A hand-guided forearm is parked by a disc brake at its elbow. This is the disc; it turns with the forearm. Datum: the turning axis.

1. The brake has two 30 mm round pads, centred 146 mm from the axis. Open, they stand 8.5 mm apart; closed, each presses with 1,800 N at a friction of 0.4. The caliper's solid back begins at a radius of 166 mm.
2. The disc is clamped between a spindle face 90 mm across and a hub plate above it. Six M12 screws pass through on a 66 mm circle. The spindle's 39.96 mm spigot rises through from below.
3. An M12 screw for a stop peg passes through 88 mm from the axis, in line with one of the six.
4. Needed holding torque: 129 N·m. 60 a year.

Two pads give 2 × 0.4 × 1,800 × 0.146 = 210 N·m, well over the need, provided they bear fully. They reach out to 161 mm, so the disc is 324 mm across: 1 mm beyond the pads and 4 mm short of the caliper's back.

It is laser-cut from 8 mm S355 plate. Raw plate would leave only 0.25 mm at each open pad and is not flat enough to run free. Both faces are therefore ground, to 7.5 mm, which gives 0.5 mm a side. Zinc plating protects it, but must not cover the track: the pads' friction of 0.4 is for bare steel, and soft zinc would smear and foul them, so that the 210 N·m would not be assured. Both faces are therefore masked from a radius of 130 mm out to the rim before plating. The pads reach in to 131 mm, so they touch only bare steel. It may rust lightly in a damp shop; the track is then cleaned with dry emery cloth, and never oiled.

The centre is bored to 40 mm in the lathe, with a lead-in underneath where the spigot enters, so the rim runs true. The screw holes are plain 13.5 mm clearance holes. Twelve 9 mm holes lie on a 250 mm circle, inside the track that the pads rub.

The part in FreeCAD (millimetres):

```python
"""Elbow disc."""

import math
import FreeCAD as App
import Part
from FreeCAD import Vector


def sin(degrees):
    return math.sin(math.radians(degrees))


def cos(degrees):
    return math.cos(math.radians(degrees))


def ring(across, count, start=0):
    """Places evenly spaced on a circle."""
    return [(across / 2 * cos(start + k * 360 / count), across / 2 * sin(start + k * 360 / count)) for k in range(count)]


LEAD_IN = 0.5
CLEAR = {5: 5.5, 6: 6.6, 8: 9, 10: 11, 12: 13.5, 16: 18}
DISC_T = 7.5
ELBOW_DISC = 324  # zinc plated, with both faces masked from a radius of 130 out to the rim
ELBOW_HOLES = 250
ELBOW_STOPS = 176
ELBOW_SPIGOT = 40
ELBOW_SPINDLE_BOLTS, ELBOW_PEG = ring(66, 6), [(-ELBOW_STOPS / 2, 0)]


def holes(shape, places, d):
    """Holes right through; a tapped one has its thread's diameter."""
    return shape.cut([Part.makeCylinder(d / 2, DISC_T + 2, Vector(x, y, -1)) for x, y in places])


def bored(shape, places, d, face=0):
    """Bored holes through a plate, with a lead-in on the face at that height, from which the pin or spigot enters."""
    shape = holes(shape, places, d)
    inward = Vector(0, 0, -1 if face else 1)
    for x, y in places:
        shape = shape.cut(Part.makeCone(d / 2 + LEAD_IN, d / 2, LEAD_IN, Vector(x, y, face), inward))
    return shape


def brake_disc(across, stops, hole, bolts, screw):
    disc = Part.makeCylinder(across / 2, DISC_T)
    disc = holes(disc, ring(stops, 12), hole)
    return holes(disc, bolts, CLEAR[screw])


disc = brake_disc(ELBOW_DISC, ELBOW_HOLES, CLEAR[8], ELBOW_SPINDLE_BOLTS + ELBOW_PEG, 12)
disc = bored(disc, [(0, 0)], ELBOW_SPIGOT)

result = disc
Part.show(result)
```
